In a robot's forearm two 60 mm square motors lie in line. This part carries the rear one and encloses its first gear stage. Datum: the 12 mm lay shaft's axis and the front plate's rear face; (x, z) across, y rearward.

- Front plate: M5 screws (−28, 20), (47, 21), (47, −2); 4 mm dowels (−27, −2), (11, 22).
- Front motor: centred (0, −40), 126 long from y 0.
- Rear plate at y 154, holding the rear motor on the same centre by four M5 screws, on a 70 mm circle at 45 deg, whose tips reach the plate's front face: M4 screws (24, 22), (−31, −3), (35, −65); dowels (−30, −46), (27, −25).
- Gears, module 1: 50 teeth on the lay shaft, from y 136; 30 on the motor, its end screw from y 131.
- Bay: z −73 to 29.
- Grease ports, G1/8, from below at y 140, x 4 and −24.
- A cable tie, M4, on the +x side at y 108, z 9.

Heat path to the front plate: 0.6 K/W at most. 200 a year.

The front motor fills the lower part of the bay, so the only way past it is above. I make a foot, a beam over the motor and a gear head behind it, milled as one piece of 6061-T6. Joints between them would hold back heat and lose alignment.

The foot is 8 mm thick. The beam is 120 mm long, its underside 0.5 mm above the motor. It has the head's outline there: 66 x 37.5 mm, out to x −35, with one corner cut off by 23 mm at 45 deg, which clears the head of a foot screw by 1.4 mm. A 13 mm hole through it encloses the lay shaft and leaves about 2,080 mm². That gives 0.12 / (167 x 0.00208) = 0.35 K/W for the beam alone. The foot adds 0.02. In the head, the wheel's pocket leaves only about 610 mm² right behind the beam, or 0.20 K/W over its 20 mm; more heat comes round by the 6 mm floor, so the head adds some 0.15. In all that is about 0.52 K/W, within the limit; with the full 0.20 for the head it would be 0.57. A plain 43 x 37.5 mm beam beside the screw would leave only about 1,480 mm² and come to about 0.67 K/W in all, 0.07 over the limit.

The head is 26 mm thick and starts 2 mm behind the motor. A 53 mm pocket, 20 deep, takes the wheel, and a 35 mm one, 24 deep, takes the pinion and its end screw. The rear plate closes both. Four 8 mm recesses, 2 deep, clear the tips of the motor's screws.

Both grease ports come from below; one opens at the pinion and one at the wheel, so fresh grease pushes the old out.

CAD program (OpenSCAD, mm):

```openscad
// Gear case. The axes run as in the brief, but the origin is the wrist's centre: the brief's datum lies at x 69, y 154, z 22.

$fn = 96;
eps = 0.01;

TIGHT = 0.02;  // interference of pressed bearing rings and dowels
SLIP = 0.02;  // a piece that goes over two pressed dowels is reamed so much over, so that both enter at once
M4_PITCH = 0.7;  // ISO 261, coarse
G18_PITCH = 0.907;  // G1/8 to ISO 228
M5_CLEARANCE = 5.5;  // ISO 273, medium

MOTOR_CIRCLE = 70;
MOTOR_TEETH = 30;
J5_SEAT = 65;
J5_TOP = J5_SEAT + 13;
SPUR_PORTS = [[73, 294], [45, 294]];  // x and y of grease ports from below
HYPOID_OFFSET = 22;
HYPOID_HEIGHT = 11.2;
HYPOID_MODULE = 1.1;
HYPOID_HEAD = 20;
SHIM = 0.5;  // shims are picked at assembly: those behind the ring gears and the bevel pinion set the backlash, those under the hypoid pinions' heads the contact
MOUNTING = HYPOID_HEIGHT + HYPOID_HEAD / 2 - 2 * HYPOID_MODULE;  // from a ring gear's back to its pinion's axis

LAY_TEETH = 19;
LAY_WHEEL_TEETH = 50;
J5_TEETH = 38;
J5_PINION = [J5_TOP + SHIM + MOUNTING, HYPOID_OFFSET];  // x, z of the shafts in the forearm
LAY_AT = [J5_PINION[0] - (LAY_TEETH + J5_TEETH) / 2, HYPOID_OFFSET];
MOTORS_AT = [LAY_AT[0], HYPOID_OFFSET - (MOTOR_TEETH + LAY_WHEEL_TEETH) / 2];
FRONT_PLATE = 146;
REAR_PLATE = 308;
PLATE_T = 8;
DRIVE = [34, 124, -49, 49];  // x and z of the front plate
DRIVE_SCREWS = [[41, 42], [116, 43]];  // these screws and the dowels also hold the gear case's foot
PLATE_DOWELS = [[42, 20], [80, 44]];
FOOT_SCREW = [116, 20];
WRIST_MOTOR_SCREWS = [for (a = [45:90:315]) MOTORS_AT + MOTOR_CIRCLE / 2 * [cos(a), sin(a)]];
LAY_WAY = 13;
CASE_T = 26;
CASE_TOP = 50;
CASE_FOOT = FRONT_PLATE + PLATE_T;
CASE_BEAM = [57, 100, 12.5];  // the sides of the beam's top, and its underside
CASE_SCREWS = [[93, 44], [38, 19], [104, -43]];
CASE_DOWELS = [[39, -24], [96, -3]];
CASE_TIE = [262, 31];  // y, z

// Outlines in x and z, with corner radii
FOOT_SHAPE = [[DRIVE[0], CASE_BEAM[2], 0], [DRIVE[1], CASE_BEAM[2], 0], [DRIVE[1], DRIVE[3], 0], [DRIVE[0], DRIVE[3], 0]];
CASE_SHAPE = [
    [DRIVE[0], DRIVE[2], 3], [109, DRIVE[2], 3], [109, -38, 3], [CASE_BEAM[1], -29, 9],
    [CASE_BEAM[1], CASE_TOP, 0], [CASE_BEAM[0], CASE_TOP, 0], [DRIVE[0], 27, 3]
];
BEAM_SHAPE = [  // the head's outline above the front motor, for the heat's sake
    [DRIVE[0], CASE_BEAM[2], 0], [CASE_BEAM[1], CASE_BEAM[2], 0],
    for (k = [4:6]) CASE_SHAPE[k]
];

function unit(v) = v / norm(v);

// The points of one corner p between its neighbours
function corner(before, p, after, r) =
    r == 0 ? [p] :
    let (
        a = unit(before - p),
        b = unit(after - p),
        half = acos(a * b) / 2,
        centre = p + unit(a + b) * r / sin(half),
        from = p + a * r / tan(half) - centre,
        start = atan2(from[1], from[0]),
        sweep = sign(cross(-a, b)) * (180 - 2 * half),
        steps = ceil(abs(sweep) * $fn / 360)
    )
    [for (i = [0:steps]) let (t = start + sweep * i / steps) centre + r * [cos(t), sin(t)]];

// A closed outline through [u, v, corner radius]
module outline(points) {
    n = len(points);
    flat = [for (p = points) [p[0], p[1]]];
    polygon([
        for (k = [0:n - 1])
            each corner(flat[(k + n - 1) % n], flat[k], flat[(k + 1) % n], points[k][2])
    ]);
}

module extruded(points, start, end) {
    translate([0, end, 0])
        rotate([90, 0, 0])
            linear_extrude(height = end - start)
                outline(points);
}

// Places on the rear (+Y) and front (-Y) faces, with z out of the material
module on_rear(level, points) {
    for (p = points)
        translate([p[0], level, p[1]]) rotate([-90, 0, 0]) children();
}

module on_front(level, points) {
    for (p = points)
        translate([p[0], level, p[1]]) rotate([90, 0, 0]) children();
}

module hole(d, depth) {
    translate([0, 0, -depth]) cylinder(d = d, h = depth + eps);
}

// The tap drill goes three pitches deeper
module tapped(d, pitch, depth) {
    hole(d, depth);
    hole(d - pitch, depth + 3 * pitch);
}

module pointed(d, depth) {
    r = d / 2;
    tip = -depth - 0.6 * r;
    rotate_extrude()
        polygon([[0, eps], [0, tip], [0.1, tip], [r, -depth], [r, eps]]);
}

// A G1/8 port for a flush plug; only the tap drill goes through the wall
module grease_port(at, wall) {
    translate([at[0], at[1], DRIVE[2]]) rotate([180, 0, 0]) {
        pointed(8.8, wall);
        tapped(9.73, G18_PITCH, 11);
    }
}

module case_cuts() {
    // wheel, motor pinion and motor screw heads
    on_rear(REAR_PLATE, [LAY_AT]) hole(LAY_WHEEL_TEETH + 3, CASE_T - 6);
    on_rear(REAR_PLATE, [MOTORS_AT]) hole(MOTOR_TEETH + 5, CASE_T - 2);
    on_rear(REAR_PLATE, WRIST_MOTOR_SCREWS) hole(8, 2);

    // way of the lay shaft, through the beam and foot
    on_rear(REAR_PLATE + 6 - CASE_T, [LAY_AT])
        hole(LAY_WAY, REAR_PLATE + 6 - CASE_T - CASE_FOOT + eps);

    // rear plate's screws and dowels
    on_rear(REAR_PLATE, CASE_SCREWS) tapped(4, M4_PITCH, 13);
    on_rear(REAR_PLATE, CASE_DOWELS) hole(4 - TIGHT, 9);

    // foot's screws and dowels
    on_front(CASE_FOOT, [each DRIVE_SCREWS, FOOT_SCREW]) hole(M5_CLEARANCE, PLATE_T + eps);
    on_front(CASE_FOOT, PLATE_DOWELS) hole(4 + SLIP, PLATE_T);

    // tie on the beam's side
    translate([CASE_BEAM[1], CASE_TIE[0], CASE_TIE[1]])
        rotate([0, 90, 0])
            tapped(4, M4_PITCH, 9);

    // grease inlet and outlet
    grease_port(SPUR_PORTS[0], 16);
    grease_port(SPUR_PORTS[1], 60);
}

difference() {
    union() {
        extruded(FOOT_SHAPE, CASE_FOOT, CASE_FOOT + PLATE_T);
        extruded(BEAM_SHAPE, CASE_FOOT + PLATE_T, REAR_PLATE - CASE_T);
        extruded(CASE_SHAPE, REAR_PLATE - CASE_T, REAR_PLATE);
    }
    case_cuts();
}
```
